Hold an M8 proximity switch over a slot in the side of an aluminium column. Measure from the column's outer edge and from the slot's lower end.

The face is 25 mm wide. The slot begins 8 mm in from the edge, takes the rest of that width and runs upwards for 63 mm. Below its lower end the face is solid and flat for 40 mm, then a chamfer starts. The switch's axis belongs 16 mm in from the edge and 13 mm up. A steel flag passes behind it, 6 mm below the column's face, and the switch should look at it from 1 mm away. The switch has 10 mm of threaded barrel in front of its collar. It weighs 12 g and trails a thin lead. The position must not creep, because it sets the lift's home. 200 a year.

The switch hangs over an opening, so the bracket is a plain plate screwed to the solid face below and reaching up across the slot. I mill it from 6061, 64 by 26 mm. Its inner edge stands 1 mm past the flat face, which does no harm.

Its thickness sets the sensing gap. With 5 mm of plate under the collar, the 10 mm barrel ends 5 mm below the column's face, 1 mm from the flag. No setting is needed: the switch is screwed home into a tapped hole. The tap must be M8 x 1, the fine thread of such switches; they jam in a coarse M8 thread.

Three M3 screws hold the plate, two of them 4 mm below the slot, close to the overhang, and one 27 mm lower. Spread like this they stop it turning. The lower end stays 2 mm above the column's chamfer. A fourth 3.4 mm hole is left open.

The part in CadQuery (millimetres):

```python
"""Sensor bracket.

x runs up the column, with the slot's lower end at -120; y runs outwards, with the column's outer edge at 150;
z is 0 on the column's face and points away from it."""

import cadquery as cq

BRACKET_T, BRACKET_Y, BRACKET_Z, HOME_AT = 5, (124, 150), (-158, -94), (134, -107)
BRACKET_SCREWS, BRACKET_SPARE = ((145, -151), (145, -124), (134, -124)), (146, -138)
CLEAR = {2.5: 2.9, 3: 3.4, 4: 4.5, 5: 5.5, 6: 6.6, 8: 9}

bracket = (
    cq.Workplane("XY", origin=(BRACKET_Z[0], BRACKET_Y[0], 0))
    .box(BRACKET_Z[1] - BRACKET_Z[0], BRACKET_Y[1] - BRACKET_Y[0], BRACKET_T, centered=False)
    .faces(">Z")
    .workplane(origin=(0, 0, BRACKET_T))
    .pushPoints([(z, y) for y, z in (*BRACKET_SCREWS, BRACKET_SPARE)])
    .hole(CLEAR[3])
    .faces(">Z")
    .workplane(origin=(0, 0, BRACKET_T))
    .pushPoints([HOME_AT[::-1]])
    .hole(8)  # M8 x 1
)

result = bracket
```
